- Shoulder end of a robot's upper arm. Datum: shoulder axis; arm along +x, y up, faces at ±34 mm.
- Drive flanges, up to 80 mm across, meet both faces: 40 mm centring, eleven M6 x 90 through on a 63 mm circle with twelve places, 6 mm dowel at 180°.
- Carbon tube, 60 x 54 mm, begins 88.5 mm out and is bonded. Bending there: 240 Nm in work, up to 460 Nm at a stop.
- Upper stop: a damper pushes with 9.5 kN, 83 mm from the axis, square to a radial face 85° above the arm.
- Lower stop: a shock absorber pushes on the tube from below with 4.6 kN, about 115 mm from the axis. The spigot must back the tube there.
- Rubber pad, 34 x 20 x 8 mm, on top at x 39.
- A 5 mm setting pin enters either face at (64, -20), 12 mm deep.
- One piece must serve front and rear. 160 a year.

The stop decides the material. The horn that meets the damper is about 11.6 mm thick at its foot and 68 mm wide. With 9.5 kN acting 33.5 mm further out it sees about 210 MPa. Plate this thick yields at about 420 MPa in 7075, which leaves a factor of 2; 6061 would leave too little for comfort. The horn is one piece with the root, so there is no joint at its foot to take the blow.

I mill the profile from 68 mm plate and turn the nose. A cone at 32° to its axis (64° in full) brings the block down to the tube's 60 mm. The spigot is 53.8 mm thick, which leaves 0.1 mm all round for glue, and 90 mm long, 1.5 tube diameters. It reaches from 88 to 178 mm, and so stands behind the tube where the lower stop hits. A 46 mm bore lightens it; 460 Nm still gives only about 65 MPa.

Both faces carry the same 40 mm bore, dowel hole, pin hole and a small M5 thread, so one piece serves all four places. A pocket 4 mm deep locates the rubber pad.

The model, in build123d:

```python
"""Arm root. The arm runs along x. Both faces are alike, so that one piece serves front and rear."""

import math
from build123d import *

PITCH = {5: 0.8, 6: 1, 8: 1.25, 10: 1.5, 16: 2}
TAP_DRILL = {5: 4.2, 6: 5, 8: 6.8, 10: 8.5, 16: 14}
CLEARANCE = {5: 5.5, 6: 6.6, 8: 9}
LEAD = 0.4  # lead-in of threads and dowel holes
EDGE = 1
SMALL_EDGE = 0.5
COVE = 5.5
DOWEL_PRESS = 0.02  # the hole that keeps a dowel
GLUE = 0.2
RIM = 112
ZERO_HOLE, ZERO_D, ZERO_DEPTH = (64, -20), 5, 12  # from the shoulder: a pin through the rear plate finds the level arm's root, to set the encoder
HORN_ANGLE, HORN_R, HORN_TIP_R, HORN_HEEL = 85, 99, 3, 21.5  # its face is radial, and its cove ends short of the buffer
BUFFER = (34, 20, 8)  # a pad on each root, too near the axis to take a hit
BUFFER_R, BUFFER_SUNK = 6, 4
BUFFER_X = 39
ROOT_T, ROOT_R, ROOT_L = 68, 44, 88
ROOT_CONE = 32
ROOT_HOLE, ROOT_HOLE_DEPTH = (ZERO_HOLE[0], -ZERO_HOLE[1]), 8
ROOT_BORE_END = 96
HUB_CIRCLE = 63
HUB_PLACES = 12
HUB_PILOT = 40
HUB_SCREW = 6
HUB_DOWEL, HUB_DOWEL_L = 6, 12
HUB_DOWEL_DEPTH = HUB_DOWEL_L / 2 + 0.5
TUBE_D, TUBE_BORE = 60, 54
ROOT_SPIGOT_L = 90
SPIGOT_BORE = 46
DOWN = (Align.CENTER, Align.CENTER, Align.MAX)


def polar(radius, angle):
    return radius * math.cos(math.radians(angle)), radius * math.sin(math.radians(angle))


def slanted(angle, corners):
    """Corners (x, y, ...), turned about the origin."""
    return [(*tuple(Vector(x, y).rotate(Axis.Z, angle))[:2], *rest) for x, y, *rest in corners]


def bolt_circle(diameter, count, start=0, x=0):
    return [(x + u, v) for u, v in (polar(diameter / 2, start + 360 * k / count) for k in range(count))]


def on_face(origin, normal, points):
    """Places on a face; the points lie along the two other axes, in the order x, y, z."""
    across = [axis for axis in (Vector(1, 0, 0), Vector(0, 1, 0), Vector(0, 0, 1)) if not axis.dot(Vector(normal))]
    return [Plane(Vector(normal).normalized() * origin + across[0] * u + across[1] * v, z_dir=normal).location for u, v in points]


def top(z, points):
    return on_face(z, (0, 0, 1), points)


def bottom(z, points):
    return on_face(-z, (0, 0, -1), points)


def belt(wheels):
    """The outline that a taut belt takes, anticlockwise, round wheels (x, y, r). A negative r is a hollow, and 0 a corner."""
    runs = []
    for (x0, y0, r0), (x1, y1, r1) in zip(wheels, wheels[1:] + wheels[:1]):
        way = Vector(x1 - x0, y1 - y0)
        out = way.normalized().rotate(Axis.Z, -math.degrees(math.acos((r0 - r1) / way.length)))
        runs.append((Vector(x0, y0) + out * r0, Vector(x1, y1) + out * r1))
    with BuildSketch() as shape:
        with BuildLine():
            for (start, end), (following, _) in zip(runs, runs[1:] + runs[:1]):
                Line(start, end)
                if (following - end).length > 1e-6:
                    TangentArc(end, following, tangent=end - start)
        make_face()
    return shape.sketch


def rounded(corners):
    """A polygon through corners (x, y) or (x, y, radius)."""
    with BuildSketch() as shape:
        Polygon(*[corner[:2] for corner in corners], align=None)
        for x, y, radius in (corner for corner in corners if len(corner) == 3):
            fillet(shape.vertices().sort_by_distance((x, y, 0))[0], radius)
    return shape.sketch


def turned(corners):
    """A solid of revolution about z, from its half section (r, z)."""
    with BuildPart() as body:
        revolve(Plane.XZ * rounded(corners), Axis.Z)
    return body.part


def drilled(places, d, depth=None):
    with Locations(*places):
        Hole(d / 2, depth)


def seat(places, d, depth, lead=LEAD):
    """A hole with a lead-in."""
    with Locations(*places):
        Hole(d / 2, depth)
        Cone(d / 2, d / 2 + lead, lead, align=DOWN, mode=Mode.SUBTRACT)


def tapped(places, d, depth, blind=True):
    seat(places, d, depth)
    if blind:
        drilled(places, TAP_DRILL[d], depth + 2 * PITCH[d])


def dowelled(places, d, depth, press=0):
    seat(places, d - press, depth)
    drilled(places, d - 0.2, depth + 1)


HUB_HOLES = bolt_circle(HUB_CIRCLE, HUB_PLACES, 180)
HUB_DOWEL_PLACE, HUB_SCREW_PLACES = HUB_HOLES[:1], HUB_HOLES[1:]
SPIGOT_D = TUBE_BORE - GLUE
ROOT_END = ROOT_L + ROOT_SPIGOT_L
ROOT_SWING = math.ceil(math.hypot(ROOT_T, 2 * ROOT_R))  # across the corners, where the cone runs out
ROOT_CONE_L = (ROOT_SWING - TUBE_D) / 2 / math.tan(math.radians(ROOT_CONE))


def root_outline():
    horn = slanted(HORN_ANGLE, [(HORN_R - HORN_TIP_R, -HORN_TIP_R, HORN_TIP_R), (ROOT_R + COVE, COVE, -COVE)])
    return belt([(0, 0, ROOT_R), (ROOT_END, -ROOT_R, 0), (ROOT_END, ROOT_R, 0), (HORN_HEEL, ROOT_R + COVE, -COVE), *horn])


def spigot_corners(r, start, end):
    return [(r, start), (r, end - EDGE), (r - EDGE, end)]


def buffer_outline():
    with BuildSketch() as shape:
        RectangleRounded(*BUFFER[:2], BUFFER_R)
    return shape.sketch


BUFFER_PLACE = Pos(BUFFER_X, ROOT_R - BUFFER_SUNK) * Rot(-90, 0, 0)

cone_start = ROOT_L - ROOT_CONE_L
nose = turned([(0, -RIM), (RIM, -RIM), (RIM, cone_start), (ROOT_SWING / 2, cone_start), (TUBE_D / 2, ROOT_L), *spigot_corners(SPIGOT_D / 2, ROOT_L, ROOT_END),
               (SPIGOT_BORE / 2, ROOT_END), (SPIGOT_BORE / 2, ROOT_BORE_END), (0, ROOT_BORE_END)])
with BuildPart() as root:
    extrude(root_outline(), ROOT_T / 2, both=True)
    add(nose, rotation=(0, 90, 0), mode=Mode.INTERSECT)
    drilled(top(ROOT_T / 2, HUB_SCREW_PLACES), CLEARANCE[HUB_SCREW])
    for side, face in ((1, top), (-1, bottom)):
        seat(face(side * ROOT_T / 2, [(0, 0)]), HUB_PILOT, ROOT_T / 2, SMALL_EDGE)
        dowelled(face(side * ROOT_T / 2, HUB_DOWEL_PLACE), HUB_DOWEL, HUB_DOWEL_DEPTH, DOWEL_PRESS)
        dowelled(face(side * ROOT_T / 2, [ZERO_HOLE]), ZERO_D, ZERO_DEPTH)
        tapped(face(side * ROOT_T / 2, [ROOT_HOLE]), 5, ROOT_HOLE_DEPTH)
    extrude(BUFFER_PLACE * buffer_outline(), BUFFER_SUNK, mode=Mode.SUBTRACT)

result = root.part
```
